A robot arm slides sideways on two profile rails, which need a true seat on a thin welded plate.

- The rails are 15 mm wide and 320 mm long, with centre lines 48 mm apart. Each has six M4 screws, pitch 60 mm, the first pair 30 mm either side of the middle.
- The rails must lie parallel without a gauge.
- The arm's weight twists the pair with 220 Nm: one rail is pushed, the other pulled.
- A travel stop sits at each end, on the centre line between the rails, held by an M6 screw 152.5 mm from the middle.
- Behind is a 5 mm plate of weldable aluminium, with run-out holes for all screws. At its outer end it is 92 mm high and reaches 167 mm from the seat's middle.
- Forty a year, two to a robot.

Welding pulls a thin plate out of flat, so the seat needs metal to mill away afterwards. I cut a 320 × 72 mm blank from 6061-T6 by laser and weld it to the plate. Then I mill both seats and tap them in place. The seats stay free of paint.

Between the seats a rib is left standing, 33 mm wide and 2 mm high. Each rail is pushed against one side of it, and that makes them parallel at 48 mm. The rib also gives the M6 stop screws 8 mm of thread, against 6 mm for the rails' M4 screws, which is 1.5 diameters.

The twist becomes a pair of forces of 220 / 0.048 = 4.6 kN, spread along the rails by their carriages. Outside each rail 4.5 mm of seat remains. At the plate's narrow end, 10 mm is left above and below the pad for the weld.

CAD program (OpenSCAD, mm):

```openscad
// Rail pad. Milled after welding: two seats, and between them the rib that both rails lie against. An arm's 220 Nm is 2.3 kN on each block.

$fn = 96;
eps = 0.01;

SPREAD_MIN = 420;
SPREAD_MAX = 570;
RAIL_X = 495;
RAIL_Z = 24;
RAIL_L = 320;
RAIL_W = 15;
RAIL_PITCH = 60;
PAD_W = 72;
PAD_T = 6;
PAD_RIB = 2;
BLOCK_L = 61;
BLOCK_X = 40;
SPREAD_STOP = [14, 30, 8];

RAIL_SCREW_X = [for (i = [-2.5 : 2.5]) i * RAIL_PITCH];
STOP_OFFSET = BLOCK_X + BLOCK_L / 2 + SPREAD_STOP[0] / 2;
SPREAD_STOP_X = [SPREAD_MIN - RAIL_X - STOP_OFFSET, SPREAD_MAX - RAIL_X + STOP_OFFSET];

module pad(width, height) {
    translate([-RAIL_L / 2, -width / 2, 0])
        cube([RAIL_L, width, height]);
}

module tapped(m, depth) {
    translate([0, 0, -eps])
        cylinder(d = m, h = depth + 2 * eps);
}

difference() {
    union() {
        pad(PAD_W, PAD_T);
        pad(2 * RAIL_Z - RAIL_W, PAD_T + PAD_RIB);
    }

    for (s = [1, -1], x = RAIL_SCREW_X)
        translate([x, s * RAIL_Z, 0])
            tapped(4, PAD_T);

    for (x = SPREAD_STOP_X)
        translate([x, 0, 0])
            tapped(6, PAD_T + PAD_RIB);
}
```
